The front of a three-jaw gripper needs a closing plate that also stops the wedge inside at the end of its opening stroke.

Take the head's front face and axis as datum. The plate lies in a round pocket 21 mm in diameter and 1.5 mm deep, and may not stand above the face. The wedge must stop with its front 1.5 mm below the face. It pushes outward near the axis with up to 340 N.

Three jaws, 120° apart, pass through the plate. Their necks are 5.94 mm wide, start 6 mm from the axis when closed, and move outward from there. They must never touch it.

Between the jaw slots the aluminium pocket floor has three lands. Each has 1.5 mm of solid metal round a point 7.5 mm from the axis, at least 6 mm deep. The plate comes off for greasing. Dry indoor use; 2,000 a year, with no money for a tool.

Flush in front and a stop 1.5 mm below make this a 1.5 mm sheet. I take 304 stainless, which needs no coating where the wedge lands. At 2,000 a year without a tool, it is laser-cut.

The disc is 20.8 mm across, 0.2 under its pocket. Three slots 6.5 mm wide start 5.6 mm from the axis and run out through the rim. That leaves 0.28 mm beside each neck and 0.4 mm at its inner end, and the jaws can leave outward.

M2 is what the lands have room for, so each lobe gets a 2.6 mm hole on the 7.5 mm radius, countersunk to 4.2 mm to sink the head.

Each lobe bends under 340 / 3 = 113 N. The moment is largest across the middle, where the plate is 12.9 mm wide between two slots. With the load right on the axis, the stress there is 113 × 7.5 / (12.9 × 1.5² / 6) = 175 MPa, still below the sheet's yield of about 210.

The part in CadQuery (millimetres):

```python
"""Cover. z = 0 is its back, where the wedge lands; the head's front face is at z = 1.5, and +Z points out of the head."""

import cadquery as cq

EDGE = 0.2
JAWS = 3
BETWEEN = 180 / JAWS  # screws stand halfway between the jaws
SLOT_W = 6
COVER_D = 21
COVER_T = 1.5  # it is the open stop, and bears the full thrust
COVER_PLAY = 0.2
COVER_GAP_SIDE, COVER_GAP_END = 0.25, 0.4  # round each jaw
COVER_SCREW_R = 7.5
COVER_HOLE, COVER_SINK = 2.6, 4.2
JAW_IN, JAW_L = 6, 12  # closed


def jaw_slots():
    return (
        cq.Workplane("XY")
        .polarArray(JAW_IN - COVER_GAP_END + JAW_L / 2, 0, 360, JAWS)
        .rect(JAW_L, SLOT_W + 2 * COVER_GAP_SIDE)
        .extrude(COVER_T)
        .edges("|Z")
        .fillet(EDGE)
    )


cover = (
    cq.Workplane("XY")
    .circle((COVER_D - COVER_PLAY) / 2)
    .extrude(COVER_T)
    .cut(jaw_slots())
    .faces(">Z")
    .workplane(origin=(0, 0, COVER_T))
    .polarArray(COVER_SCREW_R, BETWEEN, 360, JAWS)
    .cskHole(COVER_HOLE, COVER_SINK, 90)
)

result = cover
```
